A rover's crawler rocks ±20° about a fixed 40 mm nose, and this piece joins the crawler's side plate to the two bearings there. Measured outward from the inner bearing's inboard face, the bearings (40 × 52 × 7 mm) stand at 0 to 7 and 33.5 to 40.5 mm. The side plate, 8 mm thick with a 58.3 mm hole, lies at 2.5 to 10.5 mm; four M4 × 14 screws come through it from inboard on a 71 mm circle. A fixed shoulder stands at −0.5 mm and a turning flange at 46.5 mm. A circlip on the nose holds the outer bearing and opens to 52.6 mm when fitted. Steering against a stone twists the crawler with 40 N m. Sand is everywhere; four are needed each year.

Over bearings 33.5 mm apart, 40 N m makes a couple of 40 / 0.0335 = 1.2 kN, so both seats must stay round and in line. A sleeve turned from 6061 does that. It is 58 mm outside, and its seats are bored 0.04 mm under the bearings' 52 mm for a firm press. Between them the bore narrows to 50 mm, which gives each outer ring a shoulder.

A flange 82 mm across and 6 mm thick lies on the side plate's outboard face, while the sleeve itself centres the plate. The flange is tapped M4 right through, which uses all the 6 mm that the screws reach.

The sleeve runs from 0 to 46 mm. It thus leaves gaps of only 0.5 mm to the fixed shoulder and to the turning flange, which shield the sealed bearings from sand. Its outer lip is bored to 54 mm, so the circlip can open inside it.

The model, in CadQuery:

```python
"""Crawler hub. z runs outward, and the inner bearing's inboard face lies at z = 31.5."""

import cadquery as cq

LEAD = 0.5
HEAVY_PRESS = 0.04
FRAME_Z, FRAME_T = 34, 8
FRAME_FACE = FRAME_Z + FRAME_T
PITCH_BEARINGS = (31.5, 65)
PITCH_PIN_R = 35.5
CRAWLER_HUB_D, SAND_GAP = 58, 0.5  # the hub runs so close to the nose's shoulder and to the sprocket's hub, and shields both bearings
SPROCKET_SEAT = 77


def turned(*corners):
    """Turned piece through (diameter, z) corners of its half section; a third number chamfers that corner."""
    points = []
    for k, (d, z, *edge) in enumerate(corners):
        here = cq.Vector(d / 2, z)
        near = [cq.Vector(c[0] / 2, c[1]) for c in (corners[k - 1], corners[(k + 1) % len(corners)])]
        points += [here + (other - here).normalized() * edge[0] for other in near] if edge else [here]
    return cq.Workplane("XZ").polyline(points).close().revolve(360, (0, 0), (0, 1))


SPROCKET_BACK = SPROCKET_SEAT + 1  # of the sprocket hub's flange

(low, outer), lip, seat, d = PITCH_BEARINGS, SPROCKET_BACK - SAND_GAP, 52 - HEAVY_PRESS, CRAWLER_HUB_D  # 6808 bearings; the circlip opens inside the lip
hub = turned((seat, low, LEAD), (d, low, LEAD), (d, FRAME_FACE), (82, FRAME_FACE, LEAD), (82, FRAME_FACE + 6, LEAD), (d, FRAME_FACE + 6), (d, lip, 0.3), (54, lip, 0.3), (54, outer + 7),
             (seat, outer + 7, LEAD), (seat, outer), (50, outer), (50, low + 7), (seat, low + 7))
screws = cq.Workplane("XY", origin=(0, 0, FRAME_FACE)).polarArray(PITCH_PIN_R, 45, 360, 4).circle(4 / 2).extrude(6)

result = hub.cut(screws)
```
